Each end of a ball slide's carriage needs a cap, 6,000 a year, that turns 3 mm balls at 0.35 m/s from tracks at ±19.75 mm, 12.5 and 17 up from the base, into bores at ±13.75, round half-round inserts of 3 mm radius, 9.5 long, with a gate mark on either end. The carriage offers 2.5 mm holes at ±15, 27.5 up, and M2.5 threads at ±15, 22.5 up; a 10 mm screw passes 23 up, a 3 mm grease nipple, or a plug in the cap at the other end, enters at -7.3, 28.6 up, 0.8 mm wires hook over the outer face from ±22.15 to ±9.5 at 12.25 and 17.25 up, and 1.2 mm seal feet lie 23.8 up, out to ±21.3. The rail's channel, with its floor 8 up, is 40 wide below 19 up, with 1.3 mm high slots to ±22.9 at the wires, and 47.2 wide from 20 to 26.3 up; end stops press with 148 N.

Ball turns, grease channels and hooks in one piece call for moulding, and acetal is slippery enough for balls to run on. The turns are 3.25 mm wide and reach 4.6 mm into a 7 mm cap, which leaves 2.4 mm behind them, and 1.6 mm under the wires.

They must meet the tracks without a step. Two pegs of 2.58 mm push into the 2.5 mm holes, so the cap has no play and can't twist while it is screwed down. Tongues 1 mm high carry each turn's outer wall on into the rail's slots, 0.15 mm clear above and below, and a ball is led round instead of hitting an edge.

Each insert's seat has a small room at both ends for the gate mark, so the insert fits either way round. Grease runs from the nipple through channels 1 mm wide to all the turns, and a narrower one meters it onto the screw. Pockets 4.8 mm deep from the outer face keep the walls even.

CAD program (build123d, mm):

```python
"""End cap. z runs out from the face on the carriage, y is the height."""

from build123d import *

AXIS_Z = 23
LEAD_IN = 0.3
RELIEF_X = 22.9
RACE_X = 19.75
ROWS_Z = (12.5, 17)
TURN_R = 3
RETURN_D = 3.25
TURN_X = RACE_X - TURN_R
RETURN_X = TURN_X - TURN_R
ROWS_MID = sum(ROWS_Z) / 2
WIRE_SHIFT = 0.25  # wire, tongue and relief lie off the ball's middle, away from the loaded flank
WIRES_Z = (ROWS_Z[0] - WIRE_SHIFT, ROWS_Z[1] + WIRE_SHIFT)
SCREW_D = 10
CLEAR_M25 = 2.9
BODY_W = 37.4
BODY_BOTTOM = 9
CAP_SCREWS = [(side * 15, 22.5) for side in (-1, 1)]
PEGS = [(side * 15, 27.5) for side in (-1, 1)]  # far apart, they locate the caps and keep them from turning
PEG_D = 2.58
PEG_L = 2
CAP_T, CAP_TOP, CAP_BORE, CAP_DRAFT = 7, 31.3, 11.4, 0.6
CAP_LAND_X, LIP_D, LIP_START, LIP_ROOT_X = 19.7, 2.6, 2.6, 18.2  # pickup lips
TONGUE_START = 0.7  # a tongue carries each turn's outer wall on into the rail's relief, behind the balls
INSERT_L, INSERT_PLAY = 9.5, 0.04
GATE_ROOM_W, GATE_ROOM_L, GATE_ROOM_DEPTH, GATE_ROOM_DRAFT = 2.2, 0.7, 1.2, 3  # at both ends of each seat, for the insert's gate vestige
CAP_POCKETS = [((0, 13), (15, 5.2)), *[((side * x, z), size) for side in (-1, 1) for x, z, size in ((9.9, 22, (4.4, 6.4)), (13.7, 27.6, (6.6, 4.2)))]]
CAP_POCKET_DEPTH, CAP_POCKET_R = 4.8, 1
GREASE_W, GREASE_DEPTH, GREASE_X, GREASE_Z = 1, 0.8, 10.8, 30.1  # channels in the cap, clear of the screw's bore
BLEED_W, BLEED_DEPTH, BLEED_X = 0.6, 0.4, -2  # meters grease onto the screw
NIPPLE_AT = (-7.3, 28.6)
NIPPLE_HOLE = 2.9
WIRE_D, WIRE_X, WIRE_BEND, HOOK_X, HOOK_L, WIRE_SLOT = 0.8, 22.15, 1.6, 9.5, 3.4, 1  # retainers
SEAL_LEG = 1.3
FOOT_X, FOOT_Z, FOOT_T, HOOK_WALL = 21.3, 23.8, 1.2, 1.1  # the seal's foot in the caps
DRAFT = 1
BOTTOM = (Align.CENTER, Align.CENTER, Align.MIN)


def both_sides(half):
    return half + [(-x, z) for x, z in reversed(half)]


def turned(outline):
    """A solid of revolution about z from (radius, z) points."""
    with BuildPart() as solid:
        with BuildSketch(Plane.XZ):
            Polygon(*outline, align=None)
        revolve(axis=Axis.Z)
    return solid.part


def rows(shift=0):
    """(x, height) of the four ball rows, moved by shift in x and in height, along their contact lines toward the rail."""
    return [(side * (RACE_X + shift), z + way * shift) for side in (-1, 1) for z, way in zip(ROWS_Z, (1, -1))]


RACES = rows()


def ball_turns():
    """The two half rings in which a side's balls turn, about y at x = 0."""
    with BuildPart() as turns:
        with BuildSketch():
            with Locations(*[(-TURN_R, z) for z in ROWS_Z]):
                Circle(RETURN_D / 2)
        revolve(axis=Axis.Y, revolution_arc=180)
    return turns.part


def insert_blank(play=0):
    with BuildPart() as blank:
        with BuildSketch():
            with Locations((0, ROWS_MID)):
                Rectangle(TURN_R + play, INSERT_L + 2 * play, align=(Align.MAX, Align.CENTER))
        revolve(axis=Axis.Y, revolution_arc=180)
    return blank.part


def cap_tongues():
    """Each runs in the rail's relief, with the retainer wire along its back."""
    with BuildPart() as tongues:
        with BuildSketch(Plane.XY.offset(TONGUE_START)):
            with Locations(*[(0, z) for z in WIRES_Z]):
                Rectangle(2 * WIRE_X - WIRE_D, WIRE_SLOT)
            Rectangle(2 * RACE_X, 2 * CAP_TOP, mode=Mode.SUBTRACT)
        extrude(amount=CAP_T - WIRE_D - TONGUE_START)
    return tongues.part


def cap_inner_forms():
    """What is sunk into the cap's face on the carriage: ball turns, insert seats with their gate rooms, and grease channels."""
    branch = RETURN_X - GREASE_W / 4
    with BuildPart() as forms:
        with Locations(*[(side * (LIP_ROOT_X + RELIEF_X) / 2, ROWS_MID) for side in (-1, 1)]):
            Box(RELIEF_X - LIP_ROOT_X, INSERT_L + 2 * INSERT_PLAY, LIP_START, align=BOTTOM)
        add(cap_tongues(), mode=Mode.SUBTRACT)
        with Locations((-TURN_X, 0), (TURN_X, 0)):
            add(ball_turns())
            add(insert_blank(INSERT_PLAY))
        # An insert goes in either way round. The lower room runs out through the thin wall, and the insert's end shuts it
        with BuildSketch():
            with Locations(*[(side * TURN_X, ROWS_MID + INSERT_L / 2 + GATE_ROOM_L) for side in (-1, 1)]):
                Rectangle(GATE_ROOM_W, INSERT_L + 3 * GATE_ROOM_L, align=(Align.CENTER, Align.MAX))
        extrude(amount=GATE_ROOM_DEPTH, taper=GATE_ROOM_DRAFT)
        with BuildSketch():
            with Locations((0, GREASE_Z)):
                SlotCenterToCenter(2 * GREASE_X, GREASE_W)
            for side in (-1, 1):
                with Locations((side * GREASE_X, (GREASE_Z + ROWS_MID) / 2)):
                    SlotCenterToCenter(GREASE_Z - ROWS_MID, GREASE_W, rotation=90)
                with Locations((side * (GREASE_X + branch) / 2, ROWS_MID)):
                    SlotCenterToCenter(branch - GREASE_X, GREASE_W)
                with Locations((side * branch, ROWS_MID)):
                    Rectangle(GREASE_W, ROWS_Z[1] - ROWS_Z[0])
        extrude(amount=GREASE_DEPTH)
        with Locations((BLEED_X, GREASE_Z)):
            Box(BLEED_W, GREASE_Z - AXIS_Z - SCREW_D / 2, BLEED_DEPTH, align=(Align.CENTER, Align.MAX, Align.MIN))
    return forms.part


half = BODY_W / 2
hook_low, hook_top, hook_x, play = FOOT_Z - HOOK_WALL, FOOT_Z + FOOT_T + HOOK_WALL, FOOT_X + HOOK_WALL, 0.03
side_outline = [(CAP_LAND_X, BODY_BOTTOM), (CAP_LAND_X, hook_low), (hook_x, hook_low), (hook_x, hook_top), (half + SEAL_LEG + play, hook_top),
                (half + SEAL_LEG + play, FOOT_Z + FOOT_T + play), (FOOT_X + play, FOOT_Z + FOOT_T + play), (FOOT_X + play, FOOT_Z), (half, FOOT_Z), (half, CAP_TOP)]
with BuildPart() as cap:
    with BuildSketch():
        Polygon(*both_sides(side_outline), align=None)
        with Locations(*RACES):
            Circle(LIP_D / 2)
    extrude(amount=CAP_T, taper=CAP_DRAFT)
    add(cap_tongues())
    with Locations((0, AXIS_Z)):
        Cone(CAP_BORE / 2, CAP_BORE / 2 + 0.1, CAP_T, align=BOTTOM, mode=Mode.SUBTRACT)
    with Locations(*CAP_SCREWS):
        Hole(CLEAR_M25 / 2)
    with Locations(NIPPLE_AT):
        Hole(NIPPLE_HOLE / 2)
    # Cored from the outer face
    with BuildSketch(Plane.XY.offset(CAP_T)):
        for at, size in CAP_POCKETS:
            with Locations(at):
                RectangleRounded(*size, CAP_POCKET_R)
        with Locations((-NIPPLE_AT[0], NIPPLE_AT[1])):
            Circle(NIPPLE_HOLE / 2)
    extrude(amount=-CAP_POCKET_DEPTH, taper=DRAFT, mode=Mode.SUBTRACT)
    add(cap_inner_forms(), mode=Mode.SUBTRACT)
    # Grooves and holes for the retainers' hooks
    floor, inner, outer = CAP_T - WIRE_D, HOOK_X + WIRE_D / 2, WIRE_X - WIRE_D / 2
    for side in (-1, 1):
        with BuildSketch(*[Plane.XZ.offset(-z) for z in WIRES_Z]):
            with Locations((side * (inner + outer) / 2, floor)):
                Rectangle(outer - inner + 2 * WIRE_SLOT + 0.2, 2 * (HOOK_L + 0.2 - WIRE_D / 2))
                RectangleRounded(outer - inner, 2 * CAP_T, WIRE_BEND - WIRE_D / 2, align=(Align.CENTER, Align.MAX), mode=Mode.SUBTRACT)
        extrude(amount=WIRE_SLOT / 2, both=True, mode=Mode.SUBTRACT)
    with Locations(*PEGS):
        add(turned([(0, 0), (PEG_D / 2, 0), (PEG_D / 2, LEAD_IN - PEG_L), (PEG_D / 2 - LEAD_IN, -PEG_L), (0, -PEG_L)]))

result = cap.part
```
